This piece joins an orbiting sanding platen to its bearing.
- Datum: the bearing's pad-side face, Z 0, +Z toward the pad; mm.
- Bearing: 12 x 28 x 12, double-row, inner ring 17.1 outside. Behind it, 3 of depth is free.
- Platen: underside at Z 4.5; hub 4.5 thick with an oblong seat 11 x 8, which must centre it and stop it turning.
- An M5 x 16 screw with a 2 thick washer comes in from the pad side and must not loosen.
- Loads: 300 N turning at 10,000 rpm, about 10 above the datum; 50 N of contact up to 78 off axis; 40 N of drag at Z 23.
- Sanding dust and splashed water. The platen comes off for service.
- Annual quantity: 200.

Splashed water asks for stainless steel, and 303 turns well. The bearing seat is ground for a light press fit.

A 17 mm collar, 4.5 mm high, bears on the inner ring from one side and carries the platen on the other. Behind the bearing a groove takes a circlip; the shank ends 2.3 mm past the ring, inside the free depth.

The loads bend the shank with 300 x 10 + 50 x 78 + 40 x 23 = 7,800 N mm. At the collar, with the M5 hole inside, its section modulus is 165 mm³: about 47 MPa, low for this steel.

The oblong pilot is milled 0.06 mm under the seat. It stands 4 mm high, 0.5 mm short of the hub, so the washer clamps the platen and not the spindle. The thread begins 6 mm down. The screw then stretches over 2 + 0.5 + 6 = 8.5 mm and keeps its preload when the faces settle. That is only 1.7 d, too short to trust alone against the turning load, so the screw goes in with medium-strength threadlocker, which still lets it out for service.

The model, in FreeCAD:

```python
"""Spindle. The pad bearing is pressed home against its collar, and a circlip stands behind it."""

import math
import FreeCAD as App
import Part
from FreeCAD import Vector

HEIGHT = 117
LEAD_IN = 0.5
EDGE = 0.3
PRESS = 0.01  # m5 on ground bearing seats
MILLED_PLAY = 0.06
CLEARANCE = {2: 2.2, 2.2: 2.5, 3: 3.4, 4: 4.5, 5: 5.3, 8: 9}
PAD_BEARING = (12, 28, 12, 17.1)  # 3001-2RS
Z_REAR_BEARING = 17
SHAFT_L = 79.5
POCKET_DEPTH = 16
SPACER_T = 1
Z_SHAFT = Z_REAR_BEARING + 0.5  # the motor shaft's rear end; names that begin with Z_ are heights above the sander's mounting face
Z_SPACER = Z_SHAFT + SHAFT_L - POCKET_DEPTH
Z_PAD_BEARING = Z_SPACER + SPACER_T
Z_CIRCLIP = Z_PAD_BEARING + PAD_BEARING[2]
HOOK_T, FOAM_T = 2, 5
Z_FOAM = HEIGHT - HOOK_T - FOAM_T
PLATEN_H = 11.5
HUB_H = 4.5
Z_PLATEN = Z_FOAM - PLATEN_H
SPINDLE_COLLAR_D, SPINDLE_PILOT_L, SPINDLE_PILOT_W, SPINDLE_SHANK_L = 17, 11, 8, 14.3
CLIP_GROOVE_D = 11.5
CLIP_GROOVE_W = 1.1
PLATEN_SCREW = (5, 16)
SPINDLE_TAP_DEPTH = 16
SPINDLE_RELIEF_DEPTH = 6  # the thread begins so far down: the screw stretches over more than 1.5 d and keeps its preload
SPINDLE_COLLAR_H = Z_PLATEN - Z_CIRCLIP
SPINDLE_TOP = SPINDLE_COLLAR_H + HUB_H - 0.5  # short of the hub, so that the washer clamps it


def chamfered(profile):
    """The points of a turning profile, with its chamfers cut."""
    points = []
    for k, (r, z, *chamfer) in enumerate(profile):
        if not chamfer:
            points.append((r, z))
            continue
        for other in (profile[k - 1], profile[(k + 1) % len(profile)]):
            share = chamfer[0] / math.dist(other[:2], (r, z))
            points.append((r + (other[0] - r) * share, z + (other[1] - z) * share))
    return points


def half_section(profile):
    points = [Vector(r, 0, z) for r, z in chamfered(profile)]
    return Part.Face(Part.makePolygon(points + points[:1]))


SPINDLE_PROFILE = [
    (0, -SPINDLE_SHANK_L), ((PAD_BEARING[0] + PRESS) / 2, -SPINDLE_SHANK_L, LEAD_IN), ((PAD_BEARING[0] + PRESS) / 2, 0),
    (SPINDLE_COLLAR_D / 2, 0, EDGE), (SPINDLE_COLLAR_D / 2, SPINDLE_COLLAR_H, EDGE), (0, SPINDLE_COLLAR_H),
]
PITCH = {2: 0.4, 3: 0.5, 4: 0.7, 5: 0.8}


def tap_drill_depth(size, depth):
    """A blind hole is drilled two pitches deeper than it is tapped."""
    return depth + 2 * PITCH[size]


def blind_thread(size, depth):
    """The section of a blind tapped hole that enters at z = 0."""
    core, floor = (size - PITCH[size]) / 2, -tap_drill_depth(size, depth)
    return half_section([(0, 0), (size / 2, 0), (size / 2, -depth), (core, -depth), (core, floor), (0, floor - core / math.tan(math.radians(59)))])


def spindle_pilot(play=0.0, z=0.0):
    """Oblong: it centres the platen and keeps the spindle from turning in it."""
    r = (SPINDLE_PILOT_W + play) / 2
    end = (SPINDLE_PILOT_L + play) / 2
    x = end - r
    return Part.Face(Part.Wire([
        Part.LineSegment(Vector(-x, -r, z), Vector(x, -r, z)).toShape(),
        Part.Arc(Vector(x, -r, z), Vector(end, 0, z), Vector(x, r, z)).toShape(),
        Part.LineSegment(Vector(x, r, z), Vector(-x, r, z)).toShape(),
        Part.Arc(Vector(-x, r, z), Vector(-end, 0, z), Vector(-x, -r, z)).toShape(),
    ]))


AXIS = Vector(0, 0, 1)

part = half_section(SPINDLE_PROFILE).revolve(Vector(0, 0, 0), AXIS, 360)

groove_base = Vector(0, 0, -PAD_BEARING[2] - CLIP_GROOVE_W)
groove = Part.makeCylinder(SPINDLE_COLLAR_D / 2, CLIP_GROOVE_W, groove_base)
groove = groove.cut(Part.makeCylinder(CLIP_GROOVE_D / 2, CLIP_GROOVE_W, groove_base))
part = part.cut(groove)

pilot = spindle_pilot(-MILLED_PLAY, SPINDLE_COLLAR_H).extrude(Vector(0, 0, SPINDLE_TOP - SPINDLE_COLLAR_H))
pilot = pilot.makeChamfer(LEAD_IN, [e for e in pilot.Edges if e.CenterOfMass.z > SPINDLE_TOP - 0.01])
part = part.fuse(pilot).removeSplitter()

thread = blind_thread(PLATEN_SCREW[0], SPINDLE_TAP_DEPTH).revolve(Vector(0, 0, 0), AXIS, 360)
part = part.cut(thread.translated(Vector(0, 0, SPINDLE_TOP)))
part = part.cut(Part.makeCylinder(CLEARANCE[PLATEN_SCREW[0]] / 2, SPINDLE_RELIEF_DEPTH, Vector(0, 0, SPINDLE_TOP - SPINDLE_RELIEF_DEPTH)))

result = part
Part.show(result)
```
